The last gear of a robot vacuum's brush drive also carries that end of the brush roller, which owners pull out endwise to clean.

Heights are along the axis from the gear case's outer face, positive inward. The nylon case offers a bore of 11.2 mm from −2.5 to 2, and its lid one of 4.2 mm from 12.3 to 14.5. The roller ends in a square of 5.9 mm, tapering slightly, with 0.6 mm corner radii. It comes in from outside and reaches 1.4.

A 20-tooth gear, module 0.8, 20°, without shift, drives yours from 19.6 mm away, with teeth from 2.6 to 8. Above it, from 8 to 11.3, turns a wheel of 16 mm radius on the same axis.

Speed 1,200 rpm, torque 0.06 N m, peak 0.18. Greased inside, hair and dust outside. 60,000 a year.

From the centre distance, 2 × 19.6/0.8 − 20 = 29 teeth. They are 4.4 mm wide and end at 7.2, which is 0.8 mm below the big wheel. At peak they carry 180/11.6 = 15.5 N. With a form factor of 0.34 this is 15.5/(4.4 × 0.8 × 0.34) = 13 MPa.

I mould gear, journals and socket as one piece in acetal, which runs well in greased nylon. An 11 mm journal turns in the case and a 4 mm one in the lid, each with 0.1 mm of play all round. Shoulders leave 0.2 mm at each end.

The big wheel comes within 3.6 mm of this axis, so the spindle there is only 5.5 mm thick and clears it by about 0.9.

The socket is 6.1 mm square at its mouth and tapers with the roller's square, with about 0.1 mm on each side. It slides off easily, and 1.3 mm of wall remains at the corners. A ring-shaped recess and a bore from the lid's end keep the thicknesses even.

CAD program (CadQuery, mm):

```python
"""Roller socket gear. The last gear, with the square that drives the roller."""

import math
import cadquery as cq

DRAFT = 1.0
TALL_DRAFT = 0.6  # deep walls, ribs and bosses
ROLLER_STAGES = [(0.6, 12, 52), (0.8, 20, 29)]
ROLLER_CASE_H = 12.3


def polar(radius, angle):
    return radius * math.cos(math.radians(angle)), radius * math.sin(math.radians(angle))


def teeth(plane, module, count):
    """Involute teeth of 20 degrees, with a gap toward +X."""
    pitch = module * count / 2
    base = pitch * math.cos(math.radians(20))
    root, tip = pitch - module * 1.25, pitch + module
    middle = (base + tip) / 2

    def involute(r):
        a = math.acos(min(base / r, 1))
        return math.tan(a) - a

    thick = module * (math.pi / 2 - 0.1)  # 0.1 module of backlash each

    def half(r):
        return math.degrees(thick / (2 * pitch) + involute(pitch) - involute(r))

    step, first = 360 / count, 180 / count
    outline = plane.moveTo(*polar(root, first - half(base)))
    for k in range(count):
        at = first + k * step
        if k:
            outline = outline.lineTo(*polar(root, at - half(base)))
        outline = (
            outline.lineTo(*polar(base, at - half(base)))
            .threePointArc(polar(middle, at - half(middle)), polar(tip, at - half(tip)))
            .lineTo(*polar(tip, at + half(tip)))
            .threePointArc(polar(middle, at + half(middle)), polar(base, at + half(base)))
            .lineTo(*polar(root, at + half(base)))
        )
    return outline.close()


def level(z):
    return cq.Workplane("XY", origin=(0, 0, z))


LID_T = 2.2
SQUARE = 6

socket = cq.Sketch().rect(SQUARE + 0.1, SQUARE + 0.1).vertices().fillet(0.4)

gear = (
    teeth(level(2.8), ROLLER_STAGES[1][0], ROLLER_STAGES[1][2]).extrude(4.4)
    .cut(level(7.2).circle(17 / 2).extrude(-2.2, taper=DRAFT))
    .union(level(2.2).circle(13 / 2).extrude(0.6))
    .union(level(-3).circle(11 / 2).extrude(5.2))
    .union(level(5).circle(5.5 / 2).extrude(ROLLER_CASE_H - 0.2 - 5, taper=DRAFT))
    .union(level(ROLLER_CASE_H - 0.2).circle(4 / 2).extrude(LID_T + 0.2))
    .cut(level(-3).placeSketch(socket).extrude(5, taper=TALL_DRAFT))
    .cut(level(ROLLER_CASE_H + LID_T).circle(1.9 / 2).extrude(4 - ROLLER_CASE_H - LID_T, taper=TALL_DRAFT))
)

result = gear
```
